Shin and foot of a walking robot's leg, in one piece that carries the knee servo. Used on lab floors and mats. Datum: the knee axis, along y; x points outward, z up; mm.
- Servo case: ±16 in x and y, from z 11.5 to −38.5. Ridges, 19 wide, stand 3 out on the +y face and 3.5 on the −y face, down to z −31.5. The −y ridge has a notch at its foot, 8 wide and 1.2 high. A 22 mm horn sits on the axis.
- M2 nuts in both y faces: z −6.5 at x ±13.5, and z −36 at x ±8.
- A lead plugs into the −y ridge at z −15.5.
- The thigh's cheeks swing past at y ±20.5; screw heads are 1.6 high.
- The toe touches down near z −156, x −34.
- Loads: 9.9 N on the foot, 1.5 N·m at the knee when stalled.
- Sixty a year.

The thigh's cheeks leave 4.5 mm beside the servo on each side. A box head 37 mm square uses 2.5 mm of that, and the screw heads still pass with 0.4 mm to spare.

The servo slides in from the open top. Its ridges run down notches in the side walls, which also leave the lead's plug free, and a small tongue enters the notch in the rear ridge. Eight screws hold it, at the top and the bottom of the head.

Below, four 3.5 mm rails curve in to a toe about 10 mm square, joined by rungs and diagonals. The lattice keeps the swinging end light, and the last 7 mm are solid for wear.

It is printed in PETG, head down on a brim, so the rails grow upward; the rungs and other bridges need supports. The price is that the layers lie across the shin, so a hard sideways knock is its weak case and has to be tested.

CAD program (FreeCAD, mm):

```python
"""Tibia."""

import math
import FreeCAD as App
import Part
from FreeCAD import Vector

TIBIA = 156
M2_CLEAR = 2.4
FIT, LEAD_IN = 0.3, 0.5  # room between a print and what it passes; the chamfer at a pocket's mouth
RIDGE_HALF = 9.5
RIDGE_END = -31.5
SIDE_HOLES, SIDE_ROW, FOOT_HOLE, FOOT_ROW = [-6.5, -14.5, -22.5, -30.5], 13.5, -36, 8
RIDGE_NOTCH = (1.2, 8)
HORN_D = 22
HEAD_HALF, HEAD_TOP, HEAD_BOTTOM, HEAD_ROOM = 18.5, -3.5, -41, 16.2
TIP_INNER, TIP_OUTER, TIP_HALF, TIP_R, EDGE_R = -39, -29.5, 5, 2, 1.2
WAIST = (13.5, -84)  # where the flanks turn from bulging to hollow
RAIL, SIDE_RUNG, FACE_RUNG, DIAGONAL, WINDOW_R = 3.5, 3.5, 7, 3.2, 0.6
RUNGS, TOE = [-74, -104, -125, -140], -148
TIBIA_WINDOW_W, TIBIA_WINDOW = 25, (-30, -10)
SIDES = (1, -1)
FOOT_HOLES = [(FOOT_HOLE, s * FOOT_ROW) for s in SIDES]
X, Y, DOWN = Vector(1, 0, 0), Vector(0, 1, 0), Vector(0, 0, -1)


def line(a, b):
    """A straight edge from a to b."""
    return Part.LineSegment(a, b).toShape()


def tangent_arc(a, b, tangent):
    """An arc from a to b that leaves a along the unit vector tangent."""
    chord = b - a
    along = Vector(chord).normalize()
    middle = a + (tangent + along) * (chord.Length / 2 / (1 + tangent.dot(along)))
    return Part.Arc(a, middle, b).toShape()


def through(face, axis):
    """A face extruded by span to both sides."""
    return face.translated(axis * -span).extrude(axis * (2 * span))


def slab(low, high):
    """A block between two heights, wider than the part."""
    return Part.makeBox(2 * span, 2 * span, high - low, Vector(-span, -span, low))


def rounded(windows):
    """The windows with their corners rounded, except where the flanks turn at the waist."""
    return [
        w.makeFillet(WINDOW_R, [e for e in w.Edges if e.Length > span and abs(e.CenterOfMass.z - WAIST[1]) > 0.1])
        for w in windows
    ]


def bar(a, b, width):
    """The outline of a strut from a to b."""
    side = Y.cross(b - a).normalize() * (width / 2)
    return Part.Face(Part.makePolygon([a - side, b - side, b + side, a + side, a - side]))


def tibia_rail(z, start, tip):
    """Where a rail lies at height z: an arc that leaves the head upright at x = start and ends at x = tip."""
    run, drop = start - tip, TIBIA + HEAD_BOTTOM
    radius = (run ** 2 + drop ** 2) / (2 * run)
    return start - radius + math.sqrt(radius ** 2 - (z - HEAD_BOTTOM) ** 2)


def tibia_side(inset=0.0, end=-TIBIA):
    """The tibia from the side: the box head and two arcs that sweep in to the tip."""
    ends, rails = [], []
    for s, tip in ((-1, TIP_INNER), (1, TIP_OUTER)):
        x = s * (HEAD_HALF - inset)
        ends.append(Vector(tibia_rail(end, x, tip - s * inset * 1.2), 0, end))
        neck = Vector(x, 0, HEAD_BOTTOM)
        rails.append([line(Vector(x, 0, HEAD_TOP), neck), tangent_arc(neck, ends[-1], DOWN)])
    top = line(Vector(inset - HEAD_HALF, 0, HEAD_TOP), Vector(HEAD_HALF - inset, 0, HEAD_TOP))
    return Part.Face(Part.Wire([top, *rails[0], line(*ends), *reversed(rails[1])]))


def tibia_front(inset=0.0):
    """The tibia from outside: the head, then two flanks that close in to the tip."""
    half, tip = HEAD_HALF - inset, TIP_HALF - inset
    neck, waist = Vector(0, half, HEAD_BOTTOM), Vector(0, WAIST[0] - inset, WAIST[1])
    flank = tangent_arc(neck, waist, DOWN)
    shin = tangent_arc(waist, Vector(0, tip, -TIBIA - 1), flank.tangentAt(flank.LastParameter))
    right = [line(Vector(0, half, HEAD_TOP), neck), flank, shin]
    left = [e.mirror(Vector(0, 0, 0), Y) for e in right]
    bottom = line(Vector(0, tip, -TIBIA - 1), Vector(0, -tip, -TIBIA - 1))
    top = line(Vector(0, -half, HEAD_TOP), Vector(0, half, HEAD_TOP))
    return Part.Face(Part.Wire([top, *right, bottom, *reversed(left)]))


wall, span = HEAD_HALF - HEAD_ROOM, 4 * HEAD_HALF
levels = [HEAD_BOTTOM + SIDE_RUNG / 2, *RUNGS]

struts = [slab(HEAD_BOTTOM, 0)] + [slab(z - SIDE_RUNG / 2, z + SIDE_RUNG / 2) for z in RUNGS]
for high, low in zip(levels, levels[1:]):
    high, low = high - SIDE_RUNG / 2, low + SIDE_RUNG / 2
    a = Vector(tibia_rail(high, -HEAD_HALF, TIP_INNER) + RAIL - 1, 0, high + 1)
    b = Vector(tibia_rail(low, HEAD_HALF, TIP_OUTER) - RAIL + 1, 0, low - 1)
    struts.append(through(bar(a, b, DIAGONAL), Y))
side_holes = rounded(through(tibia_side(RAIL, TOE), Y).cut(struts).Solids)
# the servo's ridges and horn stand in these notches
side_holes.append(Part.makeBox(2 * (RIDGE_HALF + FIT), 2 * span, -RIDGE_END,
                               Vector(-RIDGE_HALF - FIT, -span, RIDGE_END - FIT)))
side_holes.append(Part.makeCylinder(HORN_D / 2 + 2 * FIT, 2 * span, Vector(0, -span, 0), Y))
for x, z in [(y, x) for x, y in FOOT_HOLES] + [(s * SIDE_ROW, x) for x in SIDE_HOLES for s in SIDES]:
    side_holes.append(Part.makeCylinder(M2_CLEAR / 2, 2 * span, Vector(x, -span, z), Y))

face_windows = through(tibia_front(RAIL), X).common(slab(RUNGS[2], HEAD_BOTTOM))
face_windows = face_windows.cut([slab(z - FACE_RUNG / 2, z + FACE_RUNG / 2) for z in RUNGS])
head_window = Part.makeBox(2 * span, TIBIA_WINDOW_W, TIBIA_WINDOW[1] - TIBIA_WINDOW[0],
                           Vector(-span, -TIBIA_WINDOW_W / 2, TIBIA_WINDOW[0]))
face_holes = rounded(face_windows.Solids + [head_window])

room = through(tibia_side(wall - 0.1, TOE - 1), Y).common(through(tibia_front(wall), X))

tibia = through(tibia_side(), Y)
tibia = tibia.makeFillet(TIP_R, [e for e in tibia.Edges if e.Length > span and e.CenterOfMass.z < 0.01 - TIBIA])
tibia = tibia.common(through(tibia_front(), X))
tibia = tibia.makeFillet(EDGE_R, [e for e in tibia.Edges
                                  if e.CenterOfMass.z < HEAD_TOP - 1 and abs(e.CenterOfMass.y) > 1])
tibia = tibia.cut(room)
mouth = [e for e in tibia.Edges if e.CenterOfMass.z > HEAD_TOP - 0.01
         and max(abs(e.CenterOfMass.x), abs(e.CenterOfMass.y)) < HEAD_HALF - 1]
tibia = tibia.makeChamfer(LEAD_IN, mouth)
tibia = tibia.cut(side_holes).cut(face_holes)
# a tongue in the notch of the servo's back ridge
tongue_w = RIDGE_NOTCH[1] - 2 * FIT
tongue = Part.makeBox(tongue_w, wall, RIDGE_NOTCH[0], Vector(-tongue_w / 2, -HEAD_HALF, RIDGE_END - FIT))
tibia = tibia.fuse(tongue).removeSplitter()

result = tibia
Part.show(result)
```
